Twelve light-guide legs stand over twelve LEDs at the back of a port cage; the light of one must not reach the next. Design the block that parts and holds them. UL 94 V-0, -40 to +85 °C.

In mm: x from the cage's front edge, y from its centre, z from the board. Port middles are at y -19, 0 and 19. Each has legs 2.1 wide at ±2.05 and ±6.15 from its middle, x 63.8 to 66.9, with collars that rest at z 6.15. The outer legs have barbs reaching 7.8 from the middle at z 1.8; they swing in from above and must snap in.

The cage's rear wall, x 60.95 to 61.2, ends at z 2.15. Below it come partitions, 0.25 thick, at y ±9.5, and pins 0.9 wide at y -27.5, -8.5 and 10.5. Above z 2.15 keep behind x 62.2, so that clips can spring back. The block goes on from below before the board is fitted; 100,000 a year.

Black glass-filled PBT, V-0, is opaque and mouldable in one piece with twelve through channels. At least 1.2 mm of wall stands between neighbouring channels.

The channels widen upward into funnels, because the legs arrive on a swing. Each outer channel opens sideways near its foot, and the edge above forms a ledge that the barb grips by 0.3 mm. Before the cage is in its board, the block hangs on these barbs.

A lip reaches forward under the rear wall. It touches the wall's lower edge and ends 0.1 mm above the board, so once the cage is pressed in, the block is caught between the two. Gaps in the lip let the partitions and rear pins through. They narrow upward from 1.1 to 0.45 mm: the wide end finds the 0.25 mm sheet from below, and the narrow end locates the block with 0.1 mm on each side.

The outer walls have 0.6° of draft above the lip.

CAD program (FreeCAD, mm):

```python
"""Housing. The board's face lies at z = 2.05 here, so heights are 2.05 more than those measured from the board."""

from math import radians, tan

import FreeCAD as App
import Part
from FreeCAD import Vector

T = 0.25  # spring-hard phosphor bronze strip
PLAY = 0.1
PITCH = 19
LENGTH = 61.2
PORTS = (-PITCH, 0, PITCH)
BOARD = 2.05
REAR_FOOT = 4.2
GROOVE_Y = (2.05, 6.15)
PIPE = 2
PIPE_Y = GROOVE_Y
LEG_X = (63.8, 66.9)
BARB_Y = 7.8
UNDERCUT = 0.3
DRAFT = 0.6
HOUSING_X, HOUSING_W, HOUSING_Z, LIP_X = (62.4, 68.4), 56.8, (BOARD + PLAY, 8.2), 59.7
FUNNEL_X, FUNNEL_Y, POCKET_Y = (66.8, 67.5), 7.9, (4.55, 8.4)
GAP_W, GAP_L = 1.1, 3.6
GAP_TOP = T + 2 * PLAY  # the gaps narrow upward and locate the housing on the partitions and rear pins


def outline(points):
    """A closed wire through the points."""
    return Part.makePolygon([*points, points[0]])


def span(z, x0, x1, y0, y1):
    """A rectangle between its sides, at the given height."""
    return outline([Vector(x0, y0, z), Vector(x1, y0, z), Vector(x1, y1, z), Vector(x0, y1, z)])


def prism(wire, along):
    """The solid that a closed wire sweeps along a vector."""
    return Part.Face(wire).extrude(along)


def mirrored(*half):
    """The corners of an outline from those of its half at +v."""
    return [*((u, -v) for u, v in half), *reversed(half)]


def lean(height):
    """What a moulded wall of this height gives for its draft."""
    return height * tan(radians(DRAFT))


(x0, x1), (z0, z1), half = HOUSING_X, HOUSING_Z, HOUSING_W / 2
front, (waist, mouth_x), (inner, _), wall_x = LEG_X[0], FUNNEL_X, PIPE_Y, LENGTH - T / 2
more = lean(z1 - REAR_FOOT)

# Lip that reaches under the rear wall, with gaps for the partitions and the rear pins
housing = prism(span(z0, LIP_X, x1, -half, half), Vector(0, 0, REAR_FOOT - z0))
gap = mirrored((z0, GAP_W / 2), (REAR_FOOT, GAP_TOP / 2))
for y in (-PITCH / 2, PITCH / 2):
    wire = outline([Vector(LIP_X, y + u, z) for z, u in gap])
    housing = housing.cut(prism(wire, Vector(wall_x - LIP_X, 0, 0)))
for y in PORTS:
    wire = outline([Vector(wall_x + u, y - PITCH / 2, z) for z, u in gap])
    housing = housing.cut(prism(wire, Vector(0, GAP_L, 0)))

# The wedge narrows along its y axis, so it is turned upright
body = Part.makeWedge(
    x0, REAR_FOOT, -half, -half + more, x0 + more,
    x1, z1, half, half - more, x1 - more,
)
body.rotate(Vector(0, 0, 0), Vector(1, 0, 0), 90)
housing = housing.fuse(body)

# A funnel for each leg; the outer ones end in a ledge for the barb
channel = (inner - PIPE / 2 - PLAY, inner + PIPE / 2 + PLAY)
holes = []
for (y0, y1), mouth, pocket in (
    (channel, channel[1] + PLAY, channel[1]),
    ((POCKET_Y[0], BARB_Y - UNDERCUT), FUNNEL_Y, POCKET_Y[1]),
):
    throat = span(REAR_FOOT, front, waist, y0, y1)
    top = span(z1, front - more, mouth_x, y0 - PLAY, mouth)
    funnel = Part.makeLoft([throat, top], True, True)
    leg = prism(span(z0, front, LEG_X[1] + PLAY, y0, pocket), Vector(0, 0, REAR_FOOT - z0))
    holes += [funnel, leg]
holes += [hole.mirror(Vector(0, 0, 0), Vector(0, 1, 0)) for hole in holes]
for y in PORTS:
    housing = housing.cut([hole.translated(Vector(0, y, 0)) for hole in holes])

result = housing.removeSplitter()
Part.show(result)
```
